- One back for a glove box and the covers round it; 150 a year.
- Datum (x, height): centre line, right positive seen from the front; bench.
- Chamber: x ±315, heights 8 to 532. Left cover: to x −395, same heights. Right console: to x 525, from 28 up; its skid reaches x 353 at height 8. Top cover: x −312 to 525, up to 612; its 6 mm sheet lies over the wall's top edge at 606.
- A fan baffle meets the inside at heights 300 to 310. Fans and heater need access within x ±190, heights 90 to 470.
- The access panel takes 16 M4 screws on a 428 mm square centred at (0, 280); its seal runs on a 400 mm square.
- Mains inlet (−110, 570) and breaker (−262, 570), bodies 48 x 28 mm, each held by two M3 screws into the wall, 20 mm above and below its centre; M8 jack (340, 570); gas fittings, 12 mm hexagons, at x 188, 216, 244, height 542.
- Electrics above the chamber and in the console need air.
- Load: 1 kPa; humid gas at 40 °C.

Chamber, console and covers all end in one plane, save the top cover's sheet, which lies on the wall's edge, so a single routed sheet of 10 mm acrylic, 920 x 598 mm, closes and lines up all of them. At 1 kPa the chamber's part sees about 0.38 x 0.001 x (504/10)² = 1 MPa before the openings are counted.

Access is through two openings, 380 x 200 and 380 x 150 mm. The 30 mm bar between them gives the fan baffle a face to meet, with 10 mm to spare above and below. Without it, gas would slip round the baffle from the fans' outlet back to their inlet.

The access panel's screws go into brass inserts. Their holes are 7.5 mm deep and leave 2.5 mm of sheet, so no screw opens a path into the chamber.

The gas fittings pass through 20 mm holes above the chamber's roof, where a loose fit leaks nothing. Rows of 7 x 40 mm slots, ten above the roof and seven behind the console, ventilate the electrics.

The part in FreeCAD (millimetres):

```python
"""Rear wall. x and y are the brief's x and height; z runs from the outer face inwards."""

import FreeCAD as App
import Part
from FreeCAD import Vector

THICK = 10
THIN = 6
BASE, TOP, LID_TOP = 8, 532, 612
HALF, LEFT, RIGHT = 315, -395, 525
REAR = 580
LID_X = (-312, RIGHT)
CONSOLE_X, CONSOLE_FOOT = (HALF + RIGHT) / 2, 28
SKID_X = (HALF, 353)
CUTTER_R = 3.2  # inside corners
SERVICE_X, SERVICE_Z, SERVICE_BAR = (-190, 190), (90, 470), (290, 320)
SERVICE_BOLTS = 24
INSERT = (5, 6, 7.5)
MANIFOLD_AT, MANIFOLD = (230, REAR - 2), (120, 40, 20)
VALVE_X = (-42, -14, 14, 42)
INLET_AT, BREAKER_AT, INLET_HOLES, JACK_AT = (-110, 570), (-262, 570), [(0, -20), (0, 20)], (340, 570)  # IEC 60320 C14


def about(middle, size):
    return middle - size / 2, middle + size / 2


def grown(span, by):
    return span[0] - by, span[1] + by


def moved(points, by):
    return [(x + by[0], y + by[1]) for x, y in points]


def steps(span, count):
    return [span[0] + (span[1] - span[0]) * k / (count - 1) for k in range(count)]


SERVICE_SCREWS = [(x, z) for i, x in enumerate(steps(grown(SERVICE_X, SERVICE_BOLTS), 5)) for k, z in enumerate(steps(grown(SERVICE_Z, SERVICE_BOLTS), 5)) if {i, k} & {0, 4}]


def fillet_corners(shape, corners, r):
    """Round the upright edges that stand on the given corners."""
    middles = [Vector(x, y, THICK / 2) for x, y in corners]
    edges = [e for e in shape.Edges if any(e.CenterOfMass.distanceToPoint(m) < 0.001 for m in middles)]
    return shape.makeFillet(r, edges)


def rect(u, v, r):
    box = Part.makeBox(u[1] - u[0], v[1] - v[0], THICK, Vector(u[0], v[0], 0))
    return fillet_corners(box, [(x, y) for x in u for y in v], r)


def rounds(d, w, points):
    return [Part.makeCylinder(d / 2, w[1] - w[0], Vector(x, y, w[0])) for x, y in points]


def holes(d, points):
    return rounds(d, (0, THICK), points)


def slot(x, y, length, width):
    r = width / 2
    low, high = about(y, length - width)
    a, b = Vector(x + r, low, 0), Vector(x + r, high, 0)
    c, d = Vector(x - r, high, 0), Vector(x - r, low, 0)
    wire = Part.Wire([
        Part.LineSegment(a, b).toShape(),
        Part.Arc(b, Vector(x, high + r, 0), c).toShape(),
        Part.LineSegment(c, d).toShape(),
        Part.Arc(d, Vector(x, low - r, 0), a).toShape(),
    ])
    return Part.Face(wire).extrude(Vector(0, 0, THICK))


def vents(middle, count, length=40):
    return [slot(x, middle[1], length, 7) for x in steps(about(middle[0], 16 * (count - 1)), count)]


outline = [(LEFT, BASE), (SKID_X[1], BASE), (SKID_X[1], CONSOLE_FOOT), (RIGHT, CONSOLE_FOOT), (RIGHT, LID_TOP - THIN), (LID_X[0], LID_TOP - THIN), (LID_X[0], TOP), (LEFT, TOP)]
wire = Part.makePolygon([Vector(x, y, 0) for x, y in outline + outline[:1]])
wall = Part.Face(wire).extrude(Vector(0, 0, THICK))
wall = fillet_corners(wall, [(SKID_X[1], CONSOLE_FOOT), (LID_X[0], TOP)], CUTTER_R)

cuts = []
for x, z in (INLET_AT, BREAKER_AT):
    cuts.append(rect(about(x, 50), about(z, 30), CUTTER_R))
for z in ((SERVICE_Z[0], SERVICE_BAR[0]), (SERVICE_BAR[1], SERVICE_Z[1])):
    cuts.append(rect(SERVICE_X, z, 10))
cuts += vents((50, INLET_AT[1]), 10)
cuts += vents((CONSOLE_X, TOP - 50), 7)
cuts += holes(3, moved(INLET_HOLES, INLET_AT) + moved(INLET_HOLES, BREAKER_AT))
cuts += holes(8, [JACK_AT])
cuts += holes(20, [(MANIFOLD_AT[0] + x, TOP + MANIFOLD[2] / 2) for x in VALVE_X[:3]])
cuts += rounds(INSERT[0], (0, INSERT[2]), SERVICE_SCREWS)

result = wall.cut(cuts)
Part.show(result)
```
